A drone drops a fire ball by letting this cradle swing down. Datum: ball centre; x outward, y across, z up.

- Ball: 145 to 152 mm, 1.3 kg. A fixed 72 mm cap above presses 8 N; its lip is 2.5 mm off a 150 mm ball. The ball must not slip out sideways.
- Hinge: 4 mm pin at (-86, -55), between cheeks 30 mm apart. Swing 86 degrees; there the keel's underside lands on a fixed web between the cheeks, at x = -108, z = -73 to -64.
- Catch: a pawl, its toe at x = -119, presses down at x = -122, z = -44, y = -14.7 to -4.7.
- The inboard end rises past a cam (y = -2.5 to 8, within 13 mm of x -120, z -33) and a servo (y above 10, x -127 to -92, z -40 to -25).
- A can's wall stands at x = -112, from z = -66 down.

Flight load 3 g, in rain and powder. 180 a year.

The cradle is a cup, a keel and a tail in one PA12 print.

The cup is 3 mm thick, with a 152 mm seat for the largest ball. It reaches 40 degrees up the ball. From its rim to the cap's lip is then 126.5 mm, too narrow for a 150 mm ball. Two 4 mm holes drain it.

At 3 g, ball and cap press with 46 N, a moment of 3.3 N m in the keel 72 mm inboard of the ball. The section there is about 20 x 26 mm, so the stress is near 1.5 MPa. The depth is for stiffness, to keep the ball up against its cap.

Behind the hinge, the tail meets the pawl with a flat 10 mm wide. It stays that narrow beside the cam, and widens in steps once past cam and servo. Swung open, the keel stops 0.7 mm from the can, which is tight.

The part in FreeCAD (millimetres):

```python
"""Ball cradle."""

import math
import FreeCAD as App
import Part
from FreeCAD import Vector

BALL_D = 150
DISH_ANGLE, DISH_T, DISH_SEAT, DISH_DRAIN = 40, 3, 152, (4, 10)  # takes balls of 145 to 152; it reaches 40 degrees up the ball all round
HINGE = (-86, -55)
HINGE_D = 4
HINGE_BOSS = 14
HINGE_PLAY = 0.2
SIDE_PLAY = 0.3
KEEL, KEEL_WIDTHS = [(-99, -68), (-84, -76), (-52, -82), (-5, -86), (26, -80), (49, -61)], [(-72, 20), (-30, 16), (50, 6)]  # its underside; its width at three places
TAIL_FACE, TAIL_T, TAIL_STEPS = (-125, -116), 6, (-111, -108, -97)  # it widens where it passes the cam, and again past the servo
PAWL_AT = (-122, -19)
PAWL_R = 25
PAWL_T = 10
CHEEK_IN = 15
SERVO_Y = 8
SERVO_TAB = 18
BRACKET_T = 5


def prism(points, direction):
    return Part.Face(Part.makePolygon(points + points[:1])).extrude(direction)


def bore(d, depth, x, y):
    return Part.makeCylinder(d / 2, depth, Vector(x, y, -depth))


CHEEK_OUT = CHEEK_IN + BRACKET_T

(x, z), seat, catch, half = HINGE, DISH_SEAT / 2, PAWL_AT[1] - PAWL_R, CHEEK_IN - SIDE_PLAY
centre, hub, narrow, broad = Vector(0, 0, (DISH_SEAT - BALL_D) / 2), x + HINGE_BOSS / 2, PAWL_T - half, CHEEK_OUT - SERVO_TAB + SERVO_Y - 2 * SIDE_PLAY
angle = math.radians(DISH_ANGLE)
rim = Vector(math.sin(angle), 0, -math.cos(angle))
edge = centre + rim * (seat + DISH_T / 2)

side = KEEL + [(edge.x - DISH_T, edge.z), (-edge.x, edge.z), (x, z + HINGE_BOSS / 2), (TAIL_FACE[1], catch), (TAIL_FACE[0], catch), (TAIL_FACE[0], catch - TAIL_T)]
keel = prism([Vector(u, -half, v) for u, v in side], Vector(0, 2 * half, 0))

plan = [(TAIL_FACE[0], -half), (hub, -half)]
plan += [(u, -width / 2) for u, width in KEEL_WIDTHS]
plan += [(u, width / 2) for u, width in KEEL_WIDTHS[::-1]]
plan += [(hub, half), (TAIL_STEPS[2], half), (TAIL_STEPS[2], broad), (TAIL_STEPS[1], broad), (TAIL_STEPS[0], narrow), (TAIL_FACE[0], narrow)]
keel = keel.common(prism([Vector(u, v, 0) for u, v in plan], Vector(0, 0, -BALL_D)))

outer = seat + DISH_T
bottom = centre + Vector(0, 0, -outer)
middle = centre + Vector(math.sin(angle / 2), 0, -math.cos(angle / 2)) * outer
top = centre + rim * outer
sector = Part.Wire([
    Part.LineSegment(centre, bottom).toShape(),
    Part.Arc(bottom, middle, top).toShape(),
    Part.LineSegment(top, centre).toShape(),
])
dish = Part.Face(sector).revolve(Vector(0, 0, 0), Vector(0, 0, 1), 360)

cradle = keel.fuse(dish).removeSplitter()
cradle = cradle.cut(Part.makeSphere(seat, centre, Vector(0, 0, 1), -90, 90, 360))
cradle = cradle.cut(Part.makeCylinder((HINGE_D + HINGE_PLAY) / 2, 2 * CHEEK_IN, Vector(x, -CHEEK_IN, z), Vector(0, 1, 0)))
for y in (-DISH_DRAIN[1], DISH_DRAIN[1]):
    cradle = cradle.cut(bore(DISH_DRAIN[0], BALL_D, 0, y))

result = cradle.removeSplitter()
Part.show(result)
```
